A gear pair has 0.12 mm of play at the pitch line, since its teeth can't be ground after hardening. We want a thin second wheel, sprung against the main one, to close it.

The main wheel has 76 teeth, module 2, 20°, one of them at 0°. From its face, z = 0, a hub 61.92 mm across stands out 14 mm, and a 2 mm circlip can go anywhere on it. The 17-tooth pinion reaches 7.5 mm past that face. Four coil springs, 10 mm thick and 22 long when fitted, lie at 56 mm radius, the first at 0°, half sunk in the main wheel, and push the second wheel toward smaller angles with 200 N each. Angles run clockwise, seen from the hub's end. A 5 mm stop pin stands at 64 mm radius, at 22° from the tooth at 0°, toward the first of the holes. Four 32 mm holes at 51 mm radius, first at 45°, must stay open for winding. It runs in oil. 750 a year.

Four springs at 56 mm give 4 × 200 × 0.056 = 45 Nm, which is 590 N at the teeth. That is light work for a thin wheel, but the flanks slide under it all the time, so I use 16MnCr5, hobbed and case-hardened like a driving gear.

The pinion sets the thickness: 7 mm plus 0.1 mm of float stays within its 7.5 mm. Each spring's other half lies in a pocket 5.2 mm deep, which leaves 1.8 mm of floor. A cross slot at the end that the spring presses gives it a flat seat instead of a round one.

The bore is 62 mm, which gives 0.08 mm of play on the hub. Pressing the main wheel on its shaft swells the hub by about 0.02 mm, so some 0.06 mm is left for turning. The hole for the stop pin is 6.3 mm: the pin keeps the springs wound until the pinion is in, and then has room to stand free. Until then that room lets the teeth stand 0.5 to 0.8 mm to one side of the main wheel's, where the pinion would catch on sharp ends. So they have a 0.3 mm lead-in on the side that faces the main wheel, through which the pinion comes, and the rest is wound through the large holes. The four 32 mm holes match the main wheel's.

CAD program (FreeCAD, mm):

```python
"""Output split wheel. The main wheel's face, z = 0 in the brief, lies at z = 103 here, and its hub points to -z."""

import math
import FreeCAD as App
import Part
from FreeCAD import Vector


def polar(radius, angle, about=(0, 0)):
    return about[0] + radius * math.cos(math.radians(angle)), about[1] + radius * math.sin(math.radians(angle))


def circle_of(radius, count, first=0):
    return [polar(radius, first + 360 * k / count) for k in range(count)]


def swung(points, angle):
    """Points (x, y, ...) turned about the origin."""
    c, s = math.cos(math.radians(angle)), math.sin(math.radians(angle))
    return [(x * c - y * s, x * s + y * c, *rest) for x, y, *rest in points]


LEAD_IN = 0.5
TOOTH_LEAD = 0.3  # on both flanks, at the end of the teeth that the pinion meets first
SLOW_MODULE = 2
WHEEL_TEETH = 76
BACKLASH = 0.06  # a gear: room for the quench, since the teeth are not ground after it; the split wheels take it up
WHEEL_FACE = (103, 127)
SPLIT_T, SPLIT_FLOAT, STOP_PIN, PIN_PLAY = 7, 0.1, (5, 14), 1.3  # the spring pin's free end stands open, over its nominal size
SPRING_LONG = 22
POCKET_WIDE, POCKET_DEEP, POCKET_END = 10.4, 5.2, (17, 6)  # a cross slot gives the spring a flat seat


class SLOW:
    module = SLOW_MODULE
    teeth = WHEEL_TEETH
    backlash = BACKLASH
    face = WHEEL_FACE
    hub = 62
    springs = (56, 4)
    pin = polar(64, 22)
    holes = circle_of(51, 4, 45)
    hole_d = 32
    way = 1


def tip_radius(module, teeth):
    return module * (teeth + 2) / 2


def tooth_gaps(module, teeth, z, backlash=BACKLASH):
    """What the hob takes from a blank: 20 degree involute gaps, with a tooth on +x."""
    pitch, pressure = module * teeth / 2, math.radians(20)
    base, root, top = pitch * math.cos(pressure), pitch - 1.25 * module, tip_radius(module, teeth) + 0.1

    def involute(r):
        return math.tan(math.acos(base / r)) - math.acos(base / r)

    def half(r):
        return math.degrees((math.pi * module / 2 + backlash) / (2 * pitch) - involute(pitch) + involute(r))

    gaps = []
    for k in range(teeth):
        def at(r, side):
            return Vector(*polar(r, (k + 0.5) * 360 / teeth + side * half(r)), z)

        middle = (root + top) / 2
        crown = Vector(*polar(top + 0.2, (k + 0.5) * 360 / teeth), z)
        gaps.append(Part.Wire([
            Part.Arc(at(root, 1), at(middle, 1), at(top, 1)).toShape(),
            Part.Arc(at(top, 1), crown, at(top, -1)).toShape(),
            Part.Arc(at(top, -1), at(middle, -1), at(root, -1)).toShape(),
            Part.LineSegment(at(root, -1), at(root, 1)).toShape(),
        ]))
    return gaps


def split_face(stage):
    return stage.face[0] - SPLIT_FLOAT - SPLIT_T, stage.face[0] - SPLIT_FLOAT


def split_turn(stage):
    """How far a split wheel stands behind its wheel when the two grip their mate."""
    return -stage.way * math.degrees(2 * (stage.backlash + BACKLASH) / (stage.module * stage.teeth))


def split_profile(stage):
    (z0, z1), tip, bore = split_face(stage), tip_radius(stage.module, stage.teeth), stage.hub / 2
    return [(bore + 0.3, z0), (tip, z0), (tip, z1), (bore + LEAD_IN, z1), (bore, z1 - LEAD_IN), (bore, z0 + 0.3)]


def pocket_slots(stage):
    """The springs' pockets as pairs of slots (x, y, direction, length, width): one along each spring, and one across the end that it presses."""
    (radius, count), way, slots = stage.springs, -stage.way, []
    for angle in (360 * k / count - split_turn(stage) for k in range(count)):
        pair = []
        for y, turn, size in ((-POCKET_WIDE / 4 - 0.25, 90, (SPRING_LONG + POCKET_WIDE / 2 - 0.5, POCKET_WIDE)), ((SPRING_LONG - POCKET_END[1]) / 2, 0, POCKET_END)):
            pair.append((*swung([(radius, way * y)], angle)[0], angle + turn, *size))
        slots.append(pair)
    return slots


def slot(x, y, z, angle, long, wide, deep):
    """A round-ended slot that goes down from z."""
    r = wide / 2
    s = long / 2 - r
    outline = Part.Wire([
        Part.LineSegment(Vector(-s, -r, 0), Vector(s, -r, 0)).toShape(),
        Part.Arc(Vector(s, -r, 0), Vector(s + r, 0, 0), Vector(s, r, 0)).toShape(),
        Part.LineSegment(Vector(s, r, 0), Vector(-s, r, 0)).toShape(),
        Part.Arc(Vector(-s, r, 0), Vector(-s - r, 0, 0), Vector(-s, -r, 0)).toShape(),
    ])
    solid = Part.Face(outline).extrude(Vector(0, 0, -deep))
    solid.Placement = App.Placement(Vector(x, y, z), App.Rotation(Vector(0, 0, 1), angle))
    return solid


def pockets(stage, z):
    solids = []
    for pair in pocket_slots(stage):
        along, across = [slot(x, y, z, angle, long, wide, POCKET_DEEP) for x, y, angle, long, wide in pair]
        solids.append(along.fuse(across).removeSplitter())
    return solids


stage = SLOW

z0, z1 = split_face(stage)
points = [Vector(r, 0, z) for r, z in split_profile(stage)]
section = Part.Face(Part.makePolygon(points + points[:1]))
# The blank's seam lies in a tooth gap
section.rotate(Vector(0, 0, 0), Vector(0, 0, 1), 180 / stage.teeth)
wheel = section.revolve(Vector(0, 0, 0), Vector(0, 0, 1), 360)

for pocket in pockets(stage, z1):
    wheel = wheel.cut(pocket)
for x, y in stage.holes:
    wheel = wheel.cut(Part.makeCylinder(stage.hole_d / 2, SPLIT_T + 2, Vector(x, y, z0 - 1)))
wheel = wheel.cut(Part.makeCylinder((STOP_PIN[0] + PIN_PLAY) / 2, SPLIT_T + 2, Vector(*stage.pin, z0 - 1)))

# Each gap runs straight from z0, and widens over the lead-in at z1
levels = [tooth_gaps(stage.module, stage.teeth, z, stage.backlash + more) for z, more in ((z0, 0), (z1 - TOOTH_LEAD, 0), (z1, 2 * TOOTH_LEAD))]
wheel = wheel.cut([Part.makeLoft(list(gap), True, True) for gap in zip(*levels)])

result = wheel
Part.show(result)
```
